An engine cradle hangs on four bars under a frame of two 2 mm aluminium plates, 40 mm apart. Each bar is held by two M4 screws, 9 mm apart, which pass through both plates. Tightened, they would pull the plates together. Design the piece that stands between the plates at each bar and takes that force.

Count on 3 kN from each screw; the engine's own weight is small beside that. The plates yield at about 190 MPa. Castings and beams stand close by, so stay within 12 mm of the middle of the screw pair. The piece should go in quickly, since the top plate is lowered over all four at once. 480 a year.

Two separate spacers at each bar could be no more than 9 mm wide, and they could tip as the top plate comes down. One block with both holes stands by itself and halves the number of pieces.

It is sawn from 18 x 10 mm bar of 6061, 40 mm long to match the gap between the plates. Two 4.5 mm holes, 9 mm apart, run right through.

After the holes, 180 - 32 = 148 mm² press on each plate. Two screws at 3 kN make 6,000 / 148 = 41 MPa, well under the plates' yield. Its corners lie 10.3 mm from the middle, inside the 12 mm allowed.

The model, in CadQuery:

```python
"""Hanger post."""

import cadquery as cq

CLEAR = {3: 3.4, 4: 4.5, 5: 5.5, 6: 6.6}
BOTH = (-1, 1)
FRAME_H = 40
HANGER_W = 18
HANGER_T = 10
HANGER_BOLTS = [(x * 4.5, 0) for x in BOTH]  # through both plates and a post between them

post = (
    cq.Workplane("XY")
    .rect(HANGER_W, HANGER_T)
    .pushPoints(HANGER_BOLTS)
    .circle(CLEAR[4] / 2)
    .extrude(FRAME_H)
)

result = post
```
